Between a lamp's last arm joint and its shade sits a cover that hides the lampholder. Depths are from the joint's end face.

- The joint's end is a flat ring, 19.5 mm across. A threaded M10 nipple comes out of its centre. A toothed washer and a nut clamp the cover from inside, and must make earth contact.
- The lampholder inside is 40 mm across.
- The shade's flat top lies at a depth of 34 mm. It is flat out to 61 mm across, and has a 41 mm hole. A ring on the lampholder, with a 54 mm flange, pulls the shade against the cover's mouth.
- A 60 W bulb burns below, in dry rooms.
- Guests may push the shade with 20 N.
- It is in full view, painted dark. 20,000 a year.

This is a thin round shell, so it is spun from 0.8 mm DC01 steel and painted. Steel also gives the earth washer a sound contact on a spot that is masked inside.

The top is flat where it meets the 19.5 mm joint end, with a 10.5 mm hole for the nipple. From there a dome widens to 45 mm. The wall is 50 mm across, which leaves 4.2 mm of air round the lampholder.

The mouth flares to 56 mm. It stands on the flat part of the shade's top, just outside the ring's 54 mm flange, so the shade is held on a wide circle and a push on it has little leverage.

A rounded bead, 54.5 mm across, runs round below the dome. It is wider than the wall beneath it, so the shell is spun in two stages and needs a split mandrel to come off.

The part in OpenSCAD (millimetres):

```openscad
// Socket cup.

$fn = 96;

NECK_END_D = 19.5;
CUP_D = 50;
CUP_H = 34;
CUP_DOME_D = 45;
CUP_BEAD_D = 54.5;
CUP_SKIRT_D = 56;
SHELL_T = 0.8;
CUP_HOLE = 10.5;

OUTER_R = 2.5;
INNER_R = 1;
eps = 0.01;

// The cup's outside as (radius, depth): dome, bead, wall and skirt. It runs on past the mouth.
module cup_section() {
    dome = CUP_DOME_D / 2;
    wall = CUP_D / 2;
    bead = CUP_BEAD_D / 2;
    skirt = CUP_SKIRT_D / 2;
    dome_h = 9;
    steps = [[bead, 9.6], [bead, 14], [wall, 16.5], [wall, 28], [skirt, 29.6]];
    end = CUP_H + 2 * OUTER_R;

    // The dome's arc leaves the flat neck end tangentially
    neck = NECK_END_D / 2;
    run = dome - neck;
    arc_r = (run * run + dome_h * dome_h) / (2 * dome_h);
    sweep = atan2(run, arc_r - dome_h);
    n = 24;
    arc = [
        for (i = [0:n])
            [neck + arc_r * sin(sweep * i / n), arc_r * (1 - cos(sweep * i / n))]
    ];

    offset(r = -INNER_R) offset(delta = INNER_R)
        offset(r = OUTER_R) offset(delta = -OUTER_R)
            polygon(concat([[0, 0]], arc, steps, [[skirt, end], [0, end]]));
}

module cup() {
    rotate_extrude()
        intersection() {
            difference() {
                cup_section();
                offset(delta = -SHELL_T) cup_section();
            }
            // The hole and the mouth trim the shell
            translate([CUP_HOLE / 2, -eps])
                square([CUP_SKIRT_D, CUP_H + eps]);
        }
}

cup();
```
